A 5.8 kg battery, 170 mm wide, 230 long and 100 high, stands on a flat steel tray in a mobile robot and must stay put when the robot is laid on any side, which loads it with 57 N. Design the hold-down for one end; two are used per robot, 3,000 a year. Measured from the battery's centre, the tray has M4 threads at x = ±99, y = ±94. Battery and hold-downs pass together through an opening that is 221 mm wide from y = 73 to 119 at each end. The battery's socket, at (-50, -60) on its top, must stay free.

One piece has to stop the battery from rising, sliding sideways and sliding endways. A hat of 1.5 mm steel, laser cut and bent, does all three. It is 36 mm wide, lies on the battery's top and has 1.5 mm of play at each flank. Its feet reach 108.5 mm from the middle, inside the 221 mm opening, and each takes one M4 screw.

A tab 80 mm wide folds 22 mm down over the battery's end with 0.2 mm of play. With the robot on its nose or back, one tab carries all 57 N. Even if the battery bears on its tip, the fold sees 57 × 22 / 30 mm³ = 42 MPa, far below the steel's yield. The hat covers only the last part of the top, so the socket stays clear. Zinc plating protects it in the damp base.

CAD program (FreeCAD, mm):

```python
"""Battery strap. A hat over the battery, with a tab bent down over its end.

The tray's top is z = 0. The screws lie on y = 0, which is 94 from the battery's centre; the tab is toward +Y.
"""

import math
import FreeCAD as App
import Part
from FreeCAD import Vector

SIDES = (1, -1)
CLEAR = {3: 3.4, 4: 4.5, 5: 5.5, 6: 6.6}  # clearance holes
BATTERY, STRAP_T, STRAPS, STRAP_HOLE = (170, 230, 100), 1.5, (94, -94), 99
X, Y, Z = Vector(1, 0, 0), Vector(0, 1, 0), Vector(0, 0, 1)


def outline(points, plane):
    """A polygon on a plane, given by its two axes; a third number rounds that corner."""
    corners = [plane[0] * p[0] + plane[1] * p[1] for p in points]
    stops = []
    for k, (u, v, *radius) in enumerate(points):
        corner = corners[k]
        if radius:
            r = radius[0]
            a = (corners[k - 1] - corner).normalize()
            b = (corners[(k + 1) % len(corners)] - corner).normalize()
            half = a.getAngle(b) / 2
            reach = r / math.tan(half)
            middle = corner + (a + b).normalize() * (r / math.sin(half) - r)
            stops.append((corner + a * reach, middle, corner + b * reach))
        else:
            stops.append((corner,))
    edges = []
    for stop, following in zip(stops, stops[1:] + stops[:1]):
        if len(stop) == 3:
            edges.append(Part.Arc(*stop).toShape())
        edges.append(Part.LineSegment(stop[-1], following[0]).toShape())
    return Part.Face(Part.Wire(edges))


def headings(path, k):
    """The directions in which a path reaches and leaves its corner k."""
    ways = [(Vector(*b[:2]) - Vector(*a[:2])).normalize() for a, b in zip(path, path[1:])]
    return ways[max(k - 1, 0)], ways[min(k, len(ways) - 1)]


def shifted(path, by):
    """A path with round corners, moved to its left."""
    moved = []
    for k, (u, v, *radius) in enumerate(path):
        a, b = headings(path, k)
        step = (a + b) * (by / (1 + a.dot(b)))
        moved.append((u - step.y, v + step.x, *(r - by * math.copysign(1, a.cross(b).z) for r in radius)))
    return moved


def band(path, thickness, plane):
    """A strip of even thickness on the left of a path: the section of a bent sheet or a skin."""
    return outline(path + shifted(path, thickness)[::-1], plane)


def both_sides(path):
    """A path on the right, continued by its mirror image."""
    return path + [(-u, *rest) for u, *rest in path[::-1]]


def hat(half_span, height, foot, t):
    """The underside of a hat section, from left to right."""
    return both_sides([(half_span + foot, 0), (half_span, 0, 2 * t), (half_span, height, t)])[::-1]


def extrude_both(face, way):
    """A face extruded by a vector and by its opposite."""
    return face.translated(way * -1).extrude(way * 2)


end, top = BATTERY[1] / 2 + 0.2 - STRAPS[0], BATTERY[2]
strap = extrude_both(band(hat(BATTERY[0] / 2 + 1.5, top, 22, STRAP_T), STRAP_T, (X, Z)), Y * 18)
tab = extrude_both(band([(17, top), (end, top, STRAP_T), (end, top - 22)], STRAP_T, (Y, Z)), X * 40)
part = strap.fuse(tab).removeSplitter()
for s in SIDES:
    part = part.cut(Part.makeCylinder(CLEAR[4] / 2, STRAP_T + 2, Vector(s * STRAP_HOLE, 0, -1)))

result = part
Part.show(result)
```
